- Right wall of an ice maker's machine cabinet, 630 mm deep and 787 mm high under its cover. It also forms the visible front corner.
- Datum: outer face, back, bottom. Positions are given as inward, forward, up, in mm.
- Back panel: 1 mm thick, behind this part, with its outer face on the datum. 4.2 mm tapping screws, 16 inward, bite in this part at 380, 720 and 775 up; those at 16 and 42 up pass through it into the base.
- Base, front: a screw passes through at 65 inward, 42 up.
- Fascia panel: edge 47.5 inward; rear flange 610 forward; screws pass through from behind at 57 inward, 660 and 750 up.
- Removable front panel: edge 47.5 inward, with M5 threads 620 forward, 36 and 580 up. Its screws go in from the right.
- Condenser: air face 340 × 380, centred 300 forward, 237 up. Fingers must stay out.
- Air filter: 370 × 370, outside this wall, centred 300 forward, 246 up. It slides in guides that are spot welded to the outer face.
- Wash water; 1,500 a year.

Wall, corner and front seat can be one folded sheet, which saves a corner post and its joints. I use 1 mm stainless 304, which also takes the tapping screws.

From back to front, the section is a 30 mm flange, the side, a 47 mm corner strip, a 20 mm rebate and a 28 mm tab. The front panel sits in the rebate with 0.5 mm of play, and the tab takes the base's and fascia's screws. The rebate is folded before the corners, while the brake can still reach it.

The front panel's screws cross the hollow corner. Pulled against the outer face, they would dent it. So the outer holes are 10.5 mm, for a spacer sleeve, and the inner ones 5.8 mm: the screw clamps only the inner wall.

Air enters through 100 slots of 80 × 8 mm, 0.063 m² in all and too narrow for a finger. With so many like holes, I punch this panel on the turret press.

The model, in FreeCAD:

```python
"""Side panel right.

x = 0 is the cabinet's middle, so the outer face lies at x = 380; y = 0 is the back panel's outer face, 1 mm behind this part, with forward toward -y; z = 0 is the bottom.
"""

import FreeCAD as App
import Part
from FreeCAD import Vector

WIDTH, HEIGHT = 760, 1884
HALF = WIDTH / 2
SKIN = 0.8
PANEL = 1
PLAY = 0.5  # between cut or folded pieces
SCREW_HOLE = 4.8
PILOT = 3.2
LEG_H = 115
BIN_H = 976
GASKET = 4
HEAD_Z = LEG_H + BIN_H + GASKET
HEAD_D = 630
HEAD_H = HEIGHT - HEAD_Z
STRIP = 47
WALL_H = HEAD_H - 2 * SKIN
REBATE = 20
FRONT_PINS = [(REBATE / 2 - HEAD_D, z) for z in (36, 580)]  # the front panel's screws, as (y, z)
FRONT_SLEEVE = (10, 45)
FASCIA_SCREWS = (660, 750)
BACK_SCREW_X, FRONT_SCREW_X, FASCIA_SCREW_X = HALF - 16, HALF - 65, HALF - 57
WALL_SCREWS, COVER_SCREW, STRAP_SCREWS = (42, 380, 720), HEAD_H - 14, (16, -40)
VENT_L, VENT_W, VENT_PITCH = 80, 8, (88, 14)
FILTER_Z = 246
SIDE_VENTS = (4, 25)
UNIT_Y = -300


def holes(plane, offset, places, d, depth=6):
    """Cutters for holes through the sheets that lie in that plane."""
    if plane == "XZ":
        axis = Vector(0, 1, 0)
        points = [Vector(u, offset - depth, z) for u, z in places]
    else:
        axis = Vector(1, 0, 0)
        points = [Vector(offset - depth, u, z) for u, z in places]
    return [Part.makeCylinder(d / 2, 2 * depth, p, axis) for p in points]


def round_bends(sheet, corners, radius):
    """Round the upright edges at these corners."""
    edges = []
    for x, y in corners:
        middle = Vector(x, y, WALL_H / 2)
        edges.append(min(sheet.Edges, key=lambda e: e.CenterOfMass.distanceToPoint(middle)))
    return sheet.makeFillet(radius, edges)


# Its front return is the corner strip, and ends in a rebate for the front panel.
x, rebate = HALF - STRIP, REBATE - HEAD_D
outer = [(HALF, -PANEL), (HALF, -HEAD_D), (x, -HEAD_D), (x + PANEL, rebate + PANEL)]
inner = [(HALF - PANEL, -2 * PANEL), (HALF - PANEL, PANEL - HEAD_D), (x + PANEL, PANEL - HEAD_D), (x, rebate)]

profile = [
    (HALF - 30, -PANEL), *outer[:3], inner[3], (x - 28, rebate),
    (x - 28, rebate + PANEL), outer[3], *reversed(inner[:3]), (HALF - 30, -2 * PANEL),
]
outline = Part.makePolygon([Vector(px, py, 0) for px, py in profile + profile[:1]])
side = Part.Face(outline).extrude(Vector(0, 0, WALL_H))
side = round_bends(side, outer, 2 * PANEL)
side = round_bends(side, inner, PANEL)

side = side.cut([
    *holes("XZ", 0, [(BACK_SCREW_X, z) for z in (*WALL_SCREWS[1:], COVER_SCREW)], PILOT),
    *holes("XZ", 0, [(BACK_SCREW_X, z) for z in (WALL_SCREWS[0], STRAP_SCREWS[0])], SCREW_HOLE),
    *holes("XZ", rebate, [(FRONT_SCREW_X, WALL_SCREWS[0]), *[(FASCIA_SCREW_X, z) for z in FASCIA_SCREWS]], SCREW_HOLE),
    *holes("YZ", HALF, FRONT_PINS, FRONT_SLEEVE[0] + PLAY),
    *holes("YZ", x, FRONT_PINS, 5.8),
])

# A field of slots, too narrow for a finger.
r = VENT_W / 2
a = VENT_L / 2 - r
p1, p2, p3, p4 = Vector(HALF, -a, -r), Vector(HALF, a, -r), Vector(HALF, a, r), Vector(HALF, -a, r)
slot = Part.Face(Part.Wire([
    Part.LineSegment(p1, p2).toShape(),
    Part.Arc(p2, Vector(HALF, a + r, 0), p3).toShape(),
    Part.LineSegment(p3, p4).toShape(),
    Part.Arc(p4, Vector(HALF, -a - r, 0), p1).toShape(),
])).extrude(Vector(-PANEL, 0, 0))
vents = [
    slot.translated(Vector(
        0,
        UNIT_Y + (i - (SIDE_VENTS[0] - 1) / 2) * VENT_PITCH[0],
        FILTER_Z + (j - (SIDE_VENTS[1] - 1) / 2) * VENT_PITCH[1],
    ))
    for i in range(SIDE_VENTS[0])
    for j in range(SIDE_VENTS[1])
]
side = side.cut(vents)  # the condenser's air inlet

result = side
Part.show(result)
```
